- Top plate of a benchtop soldering robot's base. It carries two sliding-table modules above and the electrics below.
- Datum: machine centre line, front negative. Side rails' inner faces at x ±445; console ends at y -246, rear panel starts at y 308.
- Three ribs underneath, webs at y -185, 5 and 185; M5 screws at x ±175 and ±275, 15 behind each web.
- Modules 120 wide at x ±225. Each has M3 rail screws at ±27 from its middle, every 50 from y -231 to 169; 4 mm dowels at y -190 and 195; M5 stop screws at ±32, y 190; an idler screw at y -221; a 10 mm lead passage at y 221.
- A 57 mm motor (38.1 pilot, 47.14 hole square) hangs at y 256 under each module and shifts 4 mm along y.
- Electrics hang on 44 M4 and 8 M3 screws, placed by the wiring layout. Flux must not get through there.
- A seam line, 1 wide and 0.3 deep, runs along the top from front to rear at x 20.
- About 100 N travels along each module.
- 150 a year.

The plate has to be a flat seat for both modules and a ceiling to hang things from. I make it from 10 mm 6061, machined and anodised, 889.6 × 554 mm, which leaves 0.2 mm at each side rail.

Some of the electrics run on 220 V, and anodising insulates. Anodised all over, the plate would have no sure path to earth. So before anodising I mask the 12 × 82 mm seat of the brass earth bar on the underside, centred at x -66, y 257, and its two M4 threads at y 222 and 292. The bar is screwed down on bare aluminium there, and earths the plate.

Ribs stand up to 190 mm apart. A strip only as wide as one module bends 100 × 190³ / (48 × 69,000 × 10,000) = 0.02 mm under the travelling load.

The thickness also suits the threads. The M4 holes for the electrics are blind from below, 6.2 mm of thread, and their drill points stop about 1.4 mm under the top, so flux finds no way in. Rail, stop and rib screws have threads right through.

Each motor pilot sits in a slot 38.4 wide, and its four screws in slots of 4.5, all 4 mm longer than wide for belt tension. These openings lie under the modules. The dowel holes are reamed blind.

The model, in CadQuery:

```python
"""Deck."""

import cadquery as cq

PITCH = {3: 0.5, 4: 0.7, 5: 0.8, 8: 1.25, 12: 1}  # ISO metric; M12 is fine
CLEARANCE = {3: 3.4, 4: 4.5, 5: 5.5, 8: 9}
DRILL_POINT = 0.3  # of the diameter
DOWEL_D, DOWEL_L = 4, 10  # ISO 2338
REAM_STOCK, REAM_RUN_OUT = 0.2, 0.5
HALF_WIDTH = 475
DECK_T = 10
DECK_Y = (-246, 308)
POST_W = 30
DECK_SEAM_X = 20
DECK_SEAM = (1, 0.3)
INNER_X = HALF_WIDTH - POST_W
RIB_Y = (-185, 5, 185)
RIB_FLANGE = 30
DECK_SCREW_X = (-275, -175, 175, 275)
DRIVERS = {"Y": (60, "large"), "X": (140, "large"), "Z": (220, "large"), "R": (300, "small"), "feed": (380, "small")}
DRIVER_Y = -90
DRIVER_PITCH = {"large": 112, "small": 79}
SUPPLY_AT = (320, 95)
SUPPLY_HOLES = (227, 50)
BOARD_AT = (110, 95)
BOARD_HOLES = (150, 90)
VALVE_AT = {"left": (95, 257), "right": (165, 257)}
RELAY_AT = (25, 257)
TERMINALS_AT = (-130, 235)
FUSES_AT, EARTH_BAR_AT = (15, 95), (-66, 257)
EAR_PITCH = 70
UNIT_THREAD = 6.2
GROMMET_HOLE = 10
BIG_HOLES = 47.14
BIG_PILOT = 38.1
TAKE_UP = 4  # a motor shifts this far to tension its belt
GUIDES = {  # rail width, rail height, hole pitch, screw, seat; block width, length, top, holes across and along, thread depth
    12: (12, 8, 25, 3, 3.5, 27, 34.7, 13, (20, 15), 3.5),  # MGN12C
}
BUMPER_L = 12
MODULE_X = 225
BED_T = 4
Y_RAIL_X = 27
Y_RAIL_MID = -31
Y_RAIL_HOLES = 17
Y_IDLER = -221
Y_MOTOR = 256
Y_LEAD_HOLE = 221
Y_DOWELS = (-190, 195)
Y_TRAVEL = (-180, 120)
CARRIAGE_L = 100
Y_STOP = Y_TRAVEL[1] + CARRIAGE_L / 2 + BUMPER_L
Y_STOP_SCREW = (32, 8)


def grid(a, b):
    """The corners of a rectangle a x b about the origin."""
    return [(i * a / 2, j * b / 2) for i in (-1, 1) for j in (-1, 1)]


def row(count, pitch, middle=0):
    return [middle + (k - (count - 1) / 2) * pitch for k in range(count)]


def about(size, middle=0):
    return (middle - size / 2, middle + size / 2)


def turned(profile, spots):
    """Solids turned about Z from a profile of (radius, z), one at each spot."""
    tool = cq.Workplane("XZ").polyline(profile).close().revolve(360, (0, 0, 0), (0, 1, 0)).val()
    return cq.Workplane("XY").pushPoints(spots).eachpoint(lambda loc: tool.moved(loc))


def tapped(spots, m, depth):
    """Blind threaded holes, up from the underside."""
    d = m - PITCH[m]
    drilled = depth + 2 * PITCH[m]
    return turned(
        [(0, 0), (m / 2, 0), (m / 2, depth), (d / 2, depth), (d / 2, drilled), (0, drilled + DRILL_POINT * d)],
        spots,
    )


def dowel_holes(spots, depth):
    """Blind reamed holes, down from the top, with a chamfered mouth."""
    r, sink = DOWEL_D / 2, DOWEL_D / 2 + 0.3
    drill = DOWEL_D - REAM_STOCK
    drilled = depth + REAM_RUN_OUT
    profile = [
        (0, 0),
        (sink, 0),
        (r, sink - r),
        (r, depth),
        (drill / 2, depth),
        (drill / 2, drilled),
        (0, drilled + DRILL_POINT * drill),
    ]
    return turned([(x, DECK_T - z) for x, z in profile], spots)


def y_rail_screws():
    return [(x, y) for x in (-Y_RAIL_X, Y_RAIL_X) for y in row(Y_RAIL_HOLES, GUIDES[12][2], Y_RAIL_MID)[::2]]


Y_STOP_SCREWS = [(x, Y_STOP + Y_STOP_SCREW[1]) for x in about(2 * Y_STOP_SCREW[0])]


def unit_screws():
    """Of drivers, supplies, valves, relays, fuse blocks, earth bar and terminal block."""
    drivers = [(h * x, DRIVER_Y + s * DRIVER_PITCH[size] / 2) for h in (-1, 1) for x, size in DRIVERS.values() for s in (-1, 1)]
    eared = [*VALVE_AT.values(), EARTH_BAR_AT, *[(h * x, y) for h in (-1, 1) for x, y in (RELAY_AT, FUSES_AT)]]
    return drivers + pair_of(SUPPLY_AT, SUPPLY_HOLES) + [(x, v) for x, y in eared for v in about(EAR_PITCH, y)] + [(x, TERMINALS_AT[1]) for x in about(EAR_PITCH, TERMINALS_AT[0])]


def pair_of(middle, holes):
    return [(h * middle[0] + u, middle[1] + v) for h in (-1, 1) for u, v in grid(*holes)]


deck_l, deck_mid = DECK_Y[1] - DECK_Y[0], sum(DECK_Y) / 2
part = (
    cq.Workplane("XY", origin=(0, deck_mid, 0))
    .box(2 * INNER_X - 0.4, deck_l, DECK_T, centered=(True, True, False))
    .faces(">Z")
    .workplane(origin=(0, 0, DECK_T))
)
for x in (-MODULE_X, MODULE_X):  # all under the Y beds
    part = (
        part.pushPoints([(x, Y_MOTOR)])
        .slot2D(BIG_PILOT + 0.3 + TAKE_UP, BIG_PILOT + 0.3, 90)
        .cutThruAll()
        .pushPoints([(x + u, Y_MOTOR + v) for u, v in grid(BIG_HOLES, BIG_HOLES)])
        .slot2D(CLEARANCE[4] + TAKE_UP, CLEARANCE[4], 90)
        .cutThruAll()
        .pushPoints([(x + u, y) for u, y in y_rail_screws()])
        .hole(3)
        .pushPoints([(x + u, y) for u, y in Y_STOP_SCREWS])
        .hole(5)
        .cut(dowel_holes([(x, y) for y in Y_DOWELS], DOWEL_L - BED_T + 0.5))
        .pushPoints([(x, Y_IDLER)])
        .hole(CLEARANCE[3])
        .pushPoints([(x, Y_LEAD_HOLE)])
        .hole(GROMMET_HOLE)
    )
part = (
    part.pushPoints([(x, y + RIB_FLANGE / 2) for x in DECK_SCREW_X for y in RIB_Y])
    .hole(5)
    .cut(tapped(unit_screws(), 4, UNIT_THREAD))  # the earth bar's two, and its seat, are masked before anodising
    .cut(tapped(pair_of(BOARD_AT, BOARD_HOLES), 3, UNIT_THREAD + 0.6))
    .pushPoints([(DECK_SEAM_X, deck_mid)])
    .rect(DECK_SEAM[0], deck_l)
    .cutBlind(-DECK_SEAM[1])
)

result = part
```
